A handheld eating aid charges in a cradle whose two spring contacts, 9 mm apart, press on the handle's rear end; each needs a fixed counterpart that brings 5 V and 0.16 A to a small circuit board. Take the board's top face and rear edge as datum: the touching face stands 1.2 mm behind the edge and should reach about 3 mm below the top face, the board offers 5.5 mm of length for soldering, the case's wall fills the gap up to a flat 0.9 mm behind the edge, which backs the touching face and has its top edge bevelled to give a bend room, and the case leaves a slot 2.6 wide and 0.4 high over the board. It is wiped with a damp cloth and touched by the springs several times a day, and 40,000 are used each year.

One bent strip can be both the solder tab and the touching face, so there is no wire or second joint. I stamp it from 0.3 mm brass C260, which bends and solders well, and gild it against damp and wear.

It is 2.4 wide, to pass the case's slot with 0.1 on each side. The flat leg is 6 mm long: 1.2 reaches over the case's wall to the board and 4.8 lies on it, which gives a long joint. The other leg drops 3.2 below the board's top face, a tall target for a cradle that isn't exact. Its 0.3 of thickness just fills the 1.2 - 0.9 = 0.3 in front of the wall's flat, so the wall takes the springs' push, not the solder.

The bend has an inner radius of 0.3, equal to the thickness, and an outer one of 0.6. The strip is about 9 mm wide, the length of both legs laid flat, so a follow-on die only notches, bends and parts it.

CAD program (CadQuery, mm):

```python
"""Charging contact. The flat leg's underside lies on z = 0, the board's top face; the touching face lies on y = 0, and the board's rear edge at y = 1.2."""

import cadquery as cq

CONTACT_W = 2.4
CONTACT_T = 0.3
CONTACT_R = 0.3
CONTACT_L = 6
CONTACT_DROP = 3.2

result = (
    cq.Workplane("YZ")
    .moveTo(0, -CONTACT_DROP)
    .lineTo(CONTACT_T, -CONTACT_DROP)
    .lineTo(CONTACT_T, -CONTACT_R)
    .tangentArcPoint((CONTACT_T + CONTACT_R, 0), relative=False)
    .lineTo(CONTACT_L, 0)
    .lineTo(CONTACT_L, CONTACT_T)
    .lineTo(CONTACT_R + CONTACT_T, CONTACT_T)
    .tangentArcPoint((0, -CONTACT_R), relative=False)
    .close()
    .extrude(CONTACT_W / 2, both=True)
)
```
